A robot's column turns on its base and must be stopped just past the end of its travel, either way. I need the sacrificial pin that does it.

Take the seat face in the base as datum. Below it is a reamed 16 mm hole, 32 mm deep and open at the bottom, in cast aluminium. Above it the pin stands in a pocket 56 mm long in the direction of the blow and 17 mm wide, about 24 mm deep. The column's nose comes sideways with its underside 34 mm above the seat, and needs at least 10 mm of overlap. Other bosses on the column sweep past 46.5 mm above the seat.

A full-speed hit brings about 120 J. The casting must survive it; the pin needn't, but it mustn't snap, and a fitter must be able to drive it out. Indoor use. We build 2,000 arms a year, one pin each.

The pin has to absorb energy by bending, so ductility matters more than strength. I choose S355, turned and zinc-plated. A hardened dowel would pass a much higher force into the casting, or break.

At 16 mm the plastic moment is 16³/6 × 355 = 242 N m. With the nose's force centred 40 mm above the seat, that is about 6 kN at yield, rising as the steel hardens. The 120 J take 0.5 rad, or 28°, at most. The pocket's end stops the pin only at more than 35°.

It is one plain diameter for its whole 78 mm, with no step or groove where it bends, since a notch there would start a crack. The lower 32 mm is pressed into the hole at 16.03 mm. The upper 46 mm gives 12 mm of overlap and passes 0.5 mm under the bosses. Both ends have a 0.4 mm chamfer, and the top has a centre hole.

The part in FreeCAD (millimetres):

```python
"""Stop pin."""

import math

import FreeCAD as App
import Part
from FreeCAD import Vector

TIGHT = 0.03
DOWN = Vector(0, 0, -1)
STOP_D = 16
STOP_TOP = 230
STOP_SEAT = 184
STOP_SHANK_L = 32
LEAD_IN = 0.4


def post(at, way, d, length, taper):
    """A round boss that loses taper a side for each millimetre of its length."""
    return Part.makeCone(d / 2, d / 2 - taper * length, length, at, way)


top = STOP_TOP - STOP_SEAT

pin = Part.makeCylinder((STOP_D + TIGHT) / 2, STOP_SHANK_L + top, Vector(0, 0, -STOP_SHANK_L))  # no step or groove where it bends
pin = pin.makeChamfer(LEAD_IN, [e for e in pin.Edges if isinstance(e.Curve, Part.Circle)])
pin = pin.cut(post(Vector(0, 0, top), DOWN, 4.6, 3.9, math.tan(math.radians(30))))  # centre hole

result = pin
Part.show(result)
```
